How does the pipe join the valve? Through this part, one to a valve, 5,000 a year.

- Pipe: 2 inch PVC, 60.3 mm outside, cemented in to ASTM D2467.
- Valve: a flat end face, 55 mm from the valve's centre, with an O-ring standing proud between 54.6 and 62.8 mm diameter. The valve must slide out sideways past the connector.
- Union nut: 94 mm clear inside. Its lip has a 77.6 mm bore and pulls toward the valve at 68 mm from the centre. The nut must pass over the connector from the pipe's end.
- Waterway: 50 mm.
- Load: 10 bar of water or dilute chemicals at 20 °C, inside the O-ring.

Cement must weld it to PVC pipe, so it is PVC, moulded and parted at the back of the flange.

The face toward the valve is flat, with the O-ring left to the other side, so nothing catches as the valve slides out. The flange is 92 mm across and 13 mm thick, ending where the nut's lip pulls. Behind it the tail is 76 mm, which lets the nut pass.

The socket is 39.5 mm deep and tapers from 60.7 mm at the mouth to 60.1 mm at its floor, so a 60.3 mm pipe grips partway in. The wall round it is at least 7.6 mm along the tail and 6.1 mm inside the flange's cored ring, whose inner wall is 72 mm across at the face. At 69 mm across, the ring would leave only 4.6 mm round the socket, less than D2467's 5.5 mm. A step down to the 50 mm waterway stops the pipe.

A solid flange would sink as it cools, so a ring 8 mm deep is cored from its face. The 5 mm left behind carries the thrust: 1 MPa x π/4 x 62.8² = 3.1 kN, or about 2.5 MPa in shear.

The model, in FreeCAD:

```python
"""End connector."""

import FreeCAD as App
import Part
from FreeCAD import Vector

BORE_R = 25
BODY_END = 55
FLANGE_BACK = 68
SOCKET_R, CONNECTOR_END = 38, 98
PIPE_R, PIPE_TAPER, PIPE_DEPTH = 30.2, 0.17, 39.5  # socket for 2 inch pipe, ASTM D2467


def turned(outline):
    """A solid of revolution from (radius, length) points."""
    points = [Vector(r, 0, z) for r, z in outline]
    face = Part.Face(Part.makePolygon(points + points[:1]))
    return face.revolve(Vector(0, 0, 0), Vector(0, 0, 1), 360)


floor = CONNECTOR_END - PIPE_DEPTH
connector = turned([
    (BORE_R, BODY_END),
    (46, BODY_END),
    (46.2, FLANGE_BACK),
    (SOCKET_R + 0.3, FLANGE_BACK),
    (SOCKET_R, CONNECTOR_END - 1),
    (SOCKET_R - 1, CONNECTOR_END),
    (PIPE_R + 1.2, CONNECTOR_END),
    (PIPE_R + PIPE_TAPER, CONNECTOR_END - 1),
    (PIPE_R - PIPE_TAPER, floor),
    (BORE_R + 0.1, floor),
])
connector = connector.cut(turned([
    (36, BODY_END),  # leaves 6.1 mm round the socket
    (36.3, FLANGE_BACK - 5),
    (40.7, FLANGE_BACK - 5),
    (41, BODY_END),
]))  # cored

result = connector
Part.show(result)
```
